A rubber track on a small crawler is tensioned by drawing its idler shaft back. An M5 eye bolt pulls on the bearing at each end of the shaft. This piece is the fixed point that the eye bolt's nut pulls against.

Datum: the face the nut bears on, with x toward the idler.

- It sits on a flat 6.35 mm aluminium plate, held by two M5 screws at x 13 and 31, in line with the eye bolt.
- The eye bolt runs parallel to the plate, 8.5 mm above it.
- The bearing's foot can come as near as x 41.5.
- Pull: up to 315 N toward the idler while the track is tensioned. The bearing's own bolts are then tightened and hold it against the drive's pull.

It gets wet and gritty, and is adjusted with a spanner. Yearly need: 800.

An angle bracket puts the nut's face square to the bolt with a single bend. It is laser-cut from 1.9 mm stainless steel 304, folded and tumbled. Stainless needs no coating for the nut to scrape off.

The base is 40 × 20 mm, 1.5 mm clear of the bearing's foot at full travel, with 5.5 mm holes at 13 and 31 mm. The ear stands 17 mm high, which leaves metal above the eye bolt's hole at 8.5 mm. That hole is drilled after bending, so that the bend's tolerance doesn't shift it.

The root of the ear is the weak place. 315 N at 7.5 mm above the middle of the base is 2.4 N m. On a section 20 mm wide and 1.9 mm thick that gives about 198 MPa, just under the steel's proof stress of 205. It holds, but has little to spare for overtightening.

The part in CadQuery (millimetres):

```python
"""Tension lug. Lies on z = 0, with its ear at x = 0."""

import cadquery as cq

STEEL = 1.9
STEEL_R = 2
CLEAR = {3: 3.4, 4: 4.5, 5: 5.5, 6: 6.6, 8: 9}  # clearance holes
UNIT_FOOT = 5.5
LUG_L = 40
LUG_W = 20
LUG_H = 17
LUG_SCREWS = (13, 31)
EYE_T = 6
EYE_H = UNIT_FOOT + EYE_T / 2

w = LUG_W / 2
lug = (
    cq.Workplane("XZ")
    .polyline([(0, 0), (LUG_L, 0), (LUG_L, STEEL), (STEEL, STEEL), (STEEL, LUG_H), (0, LUG_H)])
    .close()
    .extrude(w, both=True)
    .edges("|Z and >X").fillet(3)
    .edges("|X and >Z").fillet(3)
    .edges(cq.selectors.NearestToPointSelector((STEEL, 0, STEEL))).fillet(STEEL_R)
    .edges(cq.selectors.NearestToPointSelector((0, 0, 0))).fillet(STEEL_R + STEEL)
)
screws = cq.Workplane("XY").pushPoints([(x, 0) for x in LUG_SCREWS]).circle(CLEAR[5] / 2).extrude(STEEL)
eye = cq.Workplane("YZ").center(0, EYE_H).circle(CLEAR[5] / 2).extrude(STEEL)

result = lug.cut(screws).cut(eye)
```
